- Bottom and two end walls of a box that holds a robot's battery pack.
- Datum: centre of the underside; y along the box.
- Pack: 206 (x) × 296 (y) × 174.5 mm high, 12.3 kg, lowered in from above. Foam 5.8 mm thick when fitted cushions each wall.
- Flat plates 1.2 mm thick close both sides; 220 mm over them.
- Lid: inner face at z = 180, lips outside the walls, M4 screws through them at x = ±80, z = 172, both ends. No access inside once it is closed.
- Plug: 36 mm across, enters the pack at the +y end, x = 0, z = 109.
- Underside rests on the robot's floor. Feet of 2 mm sheet, welded to the outside of both end walls up to z = 20, are screwed to that floor. The closed box slides in through an opening 196 mm high.
- Knocks up to 3 g. 100 a year.

The robot's floor carries the pack's weight, so this piece only has to enclose it and hold it in a knock. I fold bottom and end walls from one sheet of 1.2 mm DC01, which bends and welds cleanly.

The length follows from the pack: 296 + 2 × (5.8 + 1.2) = 310 mm. The fold is 217.6 mm wide, so that the side plates bring it to 220. Its walls end at 179 mm, 1 mm under the lid; the lid's lips stand 0.35 mm off them, so the bends clear.

Each end wall has two 5.4 mm holes for M4 clinch nuts, since nobody can hold a loose nut inside. Their centres lie 179 − 172 = 7 mm from the wall's top edge. Such a nut needs about that much, or the edge bulges as it is pressed in; a wall of 178 mm would leave it only 6 mm. The +y wall has a 42 mm hole for the plug, 3 mm clear all round, because the pack can shift in its foam.

CAD program (FreeCAD, mm):

```python
"""Battery case. Bottom and both end walls in one fold."""

import FreeCAD as App
import Part
from FreeCAD import Vector

CASE_T = 1.2
CASE_W = 220
CASE_L = 310
CASE_H = 180
CASE_WALL_H = CASE_H - 1  # 7 above the clinch nuts' centres, so that the edge doesn't bulge
LID_SCREW_X = 80
LID_SCREW_Z = 172
PLUG_Z = 109
PLUG_HOLE = 42
CLINCH = {4: (7.9, 2, 5.4), 6: (11, 4, 8.7)}  # body, height, shank


def holes(shape, points, way, d, depth):
    """Cuts flat-bottomed holes that start at points and run along way."""
    return shape.cut([Part.makeCylinder(d / 2, depth, Vector(*p), Vector(*way)) for p in points])


def folded(t, width, *corners):
    """A strip whose outer face runs through the corners of a U in the YZ plane; it is bent at a radius of t."""
    (y0, top), (_, bottom), (y1, _), _ = corners
    outer = Part.makeBox(width, y1 - y0, top - bottom, Vector(-width / 2, y0, bottom))
    inner = Part.makeBox(width, y1 - y0 - 2 * t, top - bottom - t, Vector(-width / 2, y0 + t, bottom + t))
    bent = []
    for box, radius in ((outer, 2 * t), (inner, t)):
        low = box.BoundBox.ZMin
        edges = [e for e in box.Edges if abs(e.CenterOfMass.z - low) < 0.01 and abs(e.CenterOfMass.x) < 0.01]
        bent.append(box.makeFillet(radius, edges))
    return bent[0].cut(bent[1])


p = folded(CASE_T, CASE_W - 2 * CASE_T, (-CASE_L / 2, CASE_WALL_H), (-CASE_L / 2, 0), (CASE_L / 2, 0), (CASE_L / 2, CASE_WALL_H))
p = holes(p, [(i * LID_SCREW_X, -CASE_L / 2, LID_SCREW_Z) for i in (-1, 1)], (0, 1, 0), CLINCH[4][2], CASE_L)
p = holes(p, [(0, CASE_L / 2, PLUG_Z)], (0, -1, 0), PLUG_HOLE, CASE_T)

result = p
Part.show(result)
```
